Electricians wire a drive at a row of 220 V screw terminals. Afterwards fingers must be kept off, but the wires should stay visible. The cover opens by hand to about 100° and must not fall off.

Datum: x left from the drive's right side, y back from its front corners, z from the opening's middle.

- Opening: x 43.2 to 69, z ±40; wires leave to the left, behind the cover, where the side is open back to a wall at y = 26.5.
- Pins 2.6 in diameter stand 1.1 inwards from both end walls at x = 46.9, y = 1.2.
- Stops at y = 2, x 61.5 to 64.5, at both ends.
- Grooves in both end walls for a catch: x beyond 64.7, y 13 to 16.9, out to z ±41.2, with a lead-in channel in front.
- Terminals start at y = 7.5, x 47 to 61; their seven screws are 9.5 apart, from z −32.5 to 24.5, and clamp the wires at y = 13.5.
- The drive's face is an arc of radius 239 about x = 34.5, 2.5 proud there; continue it.

20,000 a year, indoors.

The cover must spring, insulate and be seen through: smoked, flame-retardant polycarbonate, moulded. It is a 1.5 mm skin that follows the drive's arc, 25.2 wide and 79.4 high, with 0.3 mm of play all round.

It snaps on without loose pins. At each end a 1 mm slit frees an arm 11 mm long from the front. The arm's ramp rides over the pin, gives by 0.8 mm and springs back, and the eye then closes round the pin. The eye is 2.9 mm across, for free turning.

At the other edge two latches, 3 mm wide, reach back beside the terminals. Their barbs stand out 1.2 mm and catch by about 0.8 behind the groove's edge. A tongue 1.5 thick, bent 0.8 over 12 mm, strains by about 1.2%, which polycarbonate takes repeatedly. The mould parts at the back; a slide at each end forms slit, eye and barb.

A front alone leaves 24.5 mm open on the left, between its back and the wall at y = 26.5, and a finger 12 mm thick reaches the live screws some 11 mm inside. So a comb stands on the left edge, 2 thick at its root, back to y = 20 and from z −37 to 37. The 6.5 mm left behind it keeps a finger out. Each wire has a slot 6.5 wide, open to the back from y = 6. The lowest slot has no tongue below it: there the latch is the other side, 9 mm from the last tongue. The latch ends at y = 16.4, and the corner behind it is the widest gap: it would pass a rod about 11 mm thick, so it stops a 12 mm finger by only about 1 mm.

At 100° the comb stands in front of the screws, so the driver goes through the slots. Its shank is 6 mm thick, which a slot just wide enough for the wire would stop. The tongues are 3 wide and 14 long; two of them, pressed with 10 N at their tips, strain by about 1.7%, which polycarbonate also takes. The wires must run straight out for about 7 mm before they turn, or the comb pushes them aside as it opens.

CAD program (FreeCAD, mm):

```python
"""Terminal cover. x runs right here, so the brief's x values are negative; y and z are the brief's."""

import math
import FreeCAD as App
import Part
from FreeCAD import Vector

CASE_W = 69
CASE_BOW = 2.5
CASE_MID = -CASE_W / 2
CHEEK_Y = 29
WELL_X = -43.2
WELL_H = 80
HINGE_X = -46.9
HINGE_Y = 1.2
LID_T = 1.5
LID_BACK = 2
LID_PLAY = 0.3
EYE_R, ARM_L, ARM_BACK, ARM_SLIT, ARM_RAMP = 1.45, 11, 3, 1, (2, 1)
LATCH_X = -66.7
LATCH_W = 3
LATCH_Y = 13
LATCH_BARB = 1.2
LATCH_NOSE = 3.7
GUARD_T, GUARD_BACK, GUARD_HALF = 2, 20, 37  # its ends leave the latches room to bend
WIRE_ZS = [9.5 * k - 32.5 for k in range(7)]
WIRE_SLOT_W, WIRE_SLOT_Y = 6.5, 6  # with the cover open, a driver's 6 mm shank passes here


def tan(degrees):
    return math.tan(math.radians(degrees))


def rounding(before, corner, after):
    """Start, middle and end of the arc that rounds a corner (x, y, radius); a plain corner is one point."""
    here = Vector(corner[0], corner[1], 0)
    if len(corner) < 3:
        return [here]
    back, on = ((Vector(other[0], other[1], 0) - here).normalize() for other in (before, after))
    half = back.getAngle(on) / 2
    reach = corner[2] / math.tan(half)
    middle = (back + on).normalize() * (corner[2] * (1 / math.sin(half) - 1))
    return [here + back * reach, here + middle, here + on * reach]


def outline(corners, plane=App.Placement()):
    """A face through the corners; a third number rounds that corner."""
    turns = [rounding(corners[k - 1], corner, corners[(k + 1) % len(corners)]) for k, corner in enumerate(corners)]
    edges = []
    for last, turn in zip(turns[-1:] + turns, turns):
        if (turn[0] - last[-1]).Length > 1e-6:
            edges.append(Part.LineSegment(last[-1], turn[0]).toShape())
        if len(turn) == 3:
            edges.append(Part.Arc(*turn).toShape())
    face = Part.Face(Part.Wire(edges))
    face.Placement = plane
    return face


def extrude_both(face, reach):
    """Extrudes a face by the vector reach each way."""
    return face.translated(reach * -1).extrude(reach * 2)


def span(xs, ys, zs):
    """The block between two values on each axis."""
    return Part.makeBox(abs(xs[1] - xs[0]), abs(ys[1] - ys[0]), abs(zs[1] - zs[0]), Vector(min(xs), min(ys), min(zs)))


def side(x):
    """A drive plane that looks right, with y and z as its coordinates."""
    return App.Placement(Vector(x, 0, 0), App.Rotation(Vector(1, 1, 1), 120))


def bow(x):
    """The y of the bowed front at x."""
    radius = (CASE_W**2 / 4 + CASE_BOW**2) / (2 * CASE_BOW)
    return radius - CASE_BOW - math.sqrt(radius**2 - (x - CASE_MID) ** 2)


def bowed_plan(left, right, behind, back):
    """A plan from the bowed front, set so far behind it, to y = back."""
    start, middle, end = (Vector(x, bow(x) + behind, 0) for x in (left, (left + right) / 2, right))
    front = Part.Arc(start, middle, end).toShape()
    rest = Part.makePolygon([end, Vector(right, back, 0), Vector(left, back, 0), start])
    return Part.Face(Part.Wire([front] + rest.Edges))


LID_LEFT, LID_RIGHT, LID_HALF = LID_PLAY - CASE_W, WELL_X - LID_PLAY, WELL_H / 2 - LID_PLAY


def lid_between_ends():
    """The room between the cover's two ends, which widens to the back for draft."""
    half = [(-1, LID_HALF - LID_T), (CHEEK_Y, LID_HALF - LID_T + (CHEEK_Y + 1) * tan(1))]
    return outline(half + [(y, -z) for y, z in reversed(half)], side(0)).extrude(Vector(-CASE_W, 0, 0))


def lid_hollow():
    plan = bowed_plan(LID_LEFT + 4, LID_RIGHT - 2, LID_T, LID_BACK + 1)
    return extrude_both(plan, Vector(0, 0, LID_HALF)).common(lid_between_ends())


def lid_relief():
    """Frees the upper hinge arm from the cover's front"""
    plan = bowed_plan(HINGE_X - ARM_L, LID_RIGHT + 1, LID_T, LID_BACK + 1)
    return plan.translated(Vector(0, 0, LID_HALF)).extrude(Vector(0, 0, -2 * LID_T))


def lid_arm():
    """The upper arm rides over the pin on its ramp and springs back; its fork and the pad on the cover's front then close the eye all round"""
    def skin(x, behind):
        return x, bow(HINGE_X + x) + behind - HINGE_Y

    face, root, tip, (run, rise) = LID_T + ARM_SLIT, -ARM_L - 2.5, ARM_BACK + 1.2, ARM_RAMP
    plan = [skin(root, 1), skin(-ARM_L, 1), skin(-ARM_L, face), skin(ARM_BACK, face), (ARM_BACK, tip, 0.5), (-ARM_BACK, tip), (-2 * ARM_BACK, ARM_BACK), (root, ARM_BACK, 1)]
    arm = outline(plan).extrude(Vector(0, 0, -LID_T))
    arm = arm.cut(Part.makeCylinder(EYE_R, LID_T, Vector(0, 0, -LID_T)))
    arm = arm.cut(span((-EYE_R, EYE_R), (-ARM_BACK, 0), (-LID_T, 0)))
    ramp = outline([(tip - run, 0), (tip, -rise), (tip, 0)], side(0))
    arm = arm.cut(extrude_both(ramp, Vector(2 * ARM_BACK, 0, 0)))
    arm = arm.fuse(span((-0.7, 0.7), (skin(0, 1)[1], -EYE_R), (-LID_T, 0)))
    return arm.translated(Vector(HINGE_X, HINGE_Y, LID_HALF))


def lid_springs():
    """At the upper end: the hinge arm, and the latch that keeps the cover shut"""
    ramp = LATCH_Y - LID_PLAY
    latch = [(LID_BACK, 0), (ramp, 0), (ramp + LATCH_BARB, LATCH_BARB), (ramp + LATCH_BARB + 0.5, LATCH_BARB), (ramp + LATCH_NOSE, 0), (ramp + LATCH_NOSE, -LID_T),
             (LID_BACK, -LID_T)]
    plan = [(LATCH_X + way * (LATCH_W / 2 - (y - LID_BACK) * tan(1)), y) for way, y in ((1, LID_BACK), (1, CHEEK_Y), (-1, CHEEK_Y), (-1, LID_BACK))]
    springs = extrude_both(outline([(y, LID_HALF + z) for y, z in latch], side(LATCH_X)), Vector(LATCH_W, 0, 0))
    springs = springs.common(extrude_both(outline(plan), Vector(0, 0, WELL_H)))
    return springs.fuse(lid_arm()).cut(lid_between_ends())


def lid_guard():
    """The comb on the left edge keeps fingers off the screws: a slot for each wire, open to the back; the lower latch bounds the lowest"""
    half, lean = WIRE_SLOT_W / 2, (GUARD_BACK - WIRE_SLOT_Y) * tan(1)
    slots = [c for z in reversed(WIRE_ZS)
             for c in ((GUARD_BACK, z + half + lean), (WIRE_SLOT_Y, z + half, 1), (WIRE_SLOT_Y, z - half, 1), (GUARD_BACK, z - half - lean))]
    comb = [(LID_BACK, -GUARD_HALF), (LID_BACK, GUARD_HALF), (GUARD_BACK, GUARD_HALF - lean), *slots[:-2], (WIRE_SLOT_Y, -GUARD_HALF)]
    plan = [(LID_LEFT + GUARD_T / 2 + way * (GUARD_T / 2 - (y - LID_BACK) * tan(1)), y) for way, y in ((1, LID_BACK), (1, CHEEK_Y), (-1, CHEEK_Y), (-1, LID_BACK))]
    guard = extrude_both(outline(comb, side(LID_LEFT)), Vector(2 * GUARD_T, 0, 0))
    return guard.common(extrude_both(outline(plan), Vector(0, 0, WELL_H)))


relief, springs = lid_relief(), lid_springs()
lid = extrude_both(bowed_plan(LID_LEFT, LID_RIGHT, 0, LID_BACK), Vector(0, 0, LID_HALF))
for x, radius in ((LID_RIGHT, 2.6), (LID_LEFT, 0.6)):
    corner = Vector(x, bow(x), 0)
    lid = lid.makeFillet(radius, [e for e in lid.Edges if (e.CenterOfMass - corner).Length < 0.01])
lid = lid.cut(lid_hollow()).cut(relief)
lid = lid.cut(relief.mirror(Vector(0, 0, 0), Vector(0, 0, 1)))
lid = lid.fuse(springs)
lid = lid.fuse(springs.mirror(Vector(0, 0, 0), Vector(0, 0, 1)))
lid = lid.fuse(lid_guard())

result = lid.removeSplitter()
Part.show(result)
```
